Job: press a hot-flared PFA tube onto the nose of a union so that it seals, and let go again for service. Two go on each union, so 40,000 a year.

Datum is the union's shoulder, where the nut's mouth would stop with no tube fitted. Full 1/2-20 UNF male thread, 12.61 mm over the crests, runs from 2.6 to 9.7 mm. The nose is 7 mm across and ends at 18.5 mm; its last 1.1 mm is a 45° cone down to 4.8 mm. The tube is 6.35 mm, up to 0.1 over. Its flare starts at 12.5 mm or beyond, is at most 9.4 mm across, and is about 0.9 mm thick on the cone. The flare, never the shoulder, must stop the nut.

In the first 1.4 mm the nut may have to enter a 20.6 mm recess. It is tightened with 0.57 N m by fingers or a metric spanner. Fumes and splashes of acid and ammonia, 5 to 150 °C, no metal. The union is rated for 15.5 bar at 24 °C and 5.2 bar at 150 °C.

The sealing edge comes first. A 0.6 mm, 45° land sits where it would clear the bare cone by 0.1 mm with the nut home. A 0.9 mm flare therefore meets it 1.1 mm early, which leaves travel for squeezing and retightening.

Ahead of the land, a 9.6 mm counterbore clears the 9.4 mm flare. The tube hole is 6.6 mm at its narrowest, so a 6.45 mm tube still passes if the hole moulds 0.1 mm small.

PVDF is stiff enough for the thread and moulds well at this volume. Tightening pulls on the thread with about 220 N (0.57 N m over 0.2 × 12.7 mm). Even over the flare's full 9.4 mm the pressure adds at most 108 N at 24 °C and 36 N at 150 °C. Together that is some 330 N cold, about 2.5 MPa of shear if half the length of the 7.1 mm of full thread carries it, which is little for PVDF. But 150 °C is the top of PVDF's usual range, so there is no margin for hotter liquid, and at that heat the nut and the flare creep and the seal slackens. Retighten the nut cold after the first heating; whether it then holds 5.2 bar at 150 °C is still to be tested. The barrel, 19.6 mm at the mouth to enter the recess, has 17 grooves for fingers. They open toward the mouth and hold the nut while the threaded pin unscrews. The mould parts where they end, at the barrel's widest point.

The hexagon takes a 16 mm spanner. Six pockets, 2 mm deep, thin its section, and a sleeve with a 0.8 mm wall rises from their floor to support the tube.

The part in build123d (millimetres):

```python
"""Flare nut."""

from math import radians, sqrt, tan
from build123d import *

DRAFT = 0.5                 # degrees, on barrel, grooves, hexagon, pockets, sleeve and counterbore
SLOPE = tan(radians(DRAFT))
FLARE_THREAD = 12.7         # 1/2-20 UNF
ROOT_R = 0.5                # at the counterbore's step
STUB_L = 10.5               # from the union's shoulder to the root of its nose
NOSE_D, NOSE_L = 7, 8       # takes hot-flared 1/4 x 0.047 in PFA tube
NOSE_CONE = 1.1
BARREL_D, BARREL_L, BARREL_R = 19.8, 13.3, 2
GROOVES, GROOVE_W, GROOVE_DEPTH, GROOVE_L = 17, 2, 0.6, 11
HEX_AF, HEX_L = 16, 8
POCKET_DEPTH, POCKET_R, WEB = 2, 0.2, 1.3
SLEEVE_PROUD, SLEEVE_EDGE = 1.6, 0.3
SLEEVE_D = 8.3              # 7.5 leaves less than the 0.8 wall that fills
TUBE_HOLE = 6.6             # passes 6.35 +0.1 tube when moulded 0.1 small; 6.4 would jam
NUT_THREAD_L = 11
FLARE_BORE = 9.6            # clears the flared tube
MOUTH_EDGE = 0.3
CLAMP_EDGE = 0.6            # 45 degree land that presses the flare on the cone
SEAL_GAP = 0.1              # land to cone with the empty nut run home; a flare's 0.9 wall holds it 1.1 off the shoulder
TIP_D = NOSE_D - 2 * NOSE_CONE
HEX_END = BARREL_L + HEX_L
NUT_L = HEX_END + SLEEVE_PROUD
CLAMP_D = TUBE_HOLE + 2 * HEX_L * SLOPE
STEP_Z = STUB_L + NOSE_L - (CLAMP_D - TIP_D) / 2 - CLAMP_EDGE + SEAL_GAP * sqrt(2)


def corners(sketch, *points):
    """The corners of a half section at these (radius, z)."""
    return [sketch.vertices().sort_by_distance(point)[0] for point in points]


with BuildPart() as nut:
    # Barrel and shoulder, drafted both ways from the end of the grooves
    with BuildSketch(Plane.XZ) as barrel:
        shoulder = (BARREL_D / 2 - (BARREL_L - GROOVE_L) * SLOPE, BARREL_L)
        Polygon((0, 0), (BARREL_D / 2 - GROOVE_L * SLOPE, 0), (BARREL_D / 2, GROOVE_L), shoulder, (0, BARREL_L), align=None)
        fillet(corners(barrel, shoulder), BARREL_R)
    revolve(axis=Axis.Z)
    # Grip grooves, wider toward the mouth; one rib lies on a corner of the hexagon
    with BuildSketch():
        with PolarLocations(BARREL_D / 2, GROOVES, start_angle=180 / GROOVES):
            Rectangle(GROOVE_W, GROOVE_W)
        Circle(BARREL_D / 2 - GROOVE_DEPTH, mode=Mode.SUBTRACT)
    extrude(amount=GROOVE_L, taper=DRAFT, mode=Mode.SUBTRACT)
    # Hexagon, its corners running into the shoulder, with six pockets between webs
    with BuildSketch(Plane.XY.offset(BARREL_L - BARREL_R / 2)):
        RegularPolygon(HEX_AF / 2, 6, major_radius=False)
    extrude(amount=HEX_L + BARREL_R / 2, taper=DRAFT)
    with BuildSketch(Plane.XY.offset(HEX_END)) as pockets:
        RegularPolygon(HEX_AF / 2 - WEB, 6, major_radius=False)
        with PolarLocations(0, 3):
            Rectangle(BARREL_D, WEB, mode=Mode.SUBTRACT)
        fillet(pockets.vertices(), POCKET_R)
    extrude(amount=-POCKET_DEPTH, taper=DRAFT, mode=Mode.SUBTRACT)
    # Sleeve that supports the tube, rising from the pockets' floor
    with BuildSketch(Plane.XZ) as sleeve:
        floor = HEX_END - POCKET_DEPTH
        lip = (SLEEVE_D / 2 - (NUT_L - floor) * SLOPE, NUT_L)
        Polygon((0, floor), (SLEEVE_D / 2, floor), lip, (0, NUT_L), align=None)
        chamfer(corners(sleeve, lip), SLEEVE_EDGE)
    revolve(axis=Axis.Z)
    # Thread, room for the flare, clamping edge and tube hole
    with BuildSketch(Plane.XZ) as inside:
        mouth = (FLARE_THREAD / 2, 0)
        step = (FLARE_BORE / 2, STEP_Z)
        clamp = (CLAMP_D / 2, STEP_Z)
        Polygon((0, 0), mouth, (FLARE_THREAD / 2, NUT_THREAD_L), (FLARE_BORE / 2 + (STEP_Z - NUT_THREAD_L) * SLOPE, NUT_THREAD_L),
                step, clamp, (TUBE_HOLE / 2, NUT_L), (0, NUT_L), align=None)
        fillet(corners(inside, step), ROOT_R)
    revolve(axis=Axis.Z, mode=Mode.SUBTRACT)
    for (radius, z), size in ((mouth, MOUTH_EDGE), (clamp, CLAMP_EDGE)):
        chamfer(nut.edges().filter_by(GeomType.CIRCLE).sort_by_distance((0, radius, z))[0], size)

result = nut.part
```
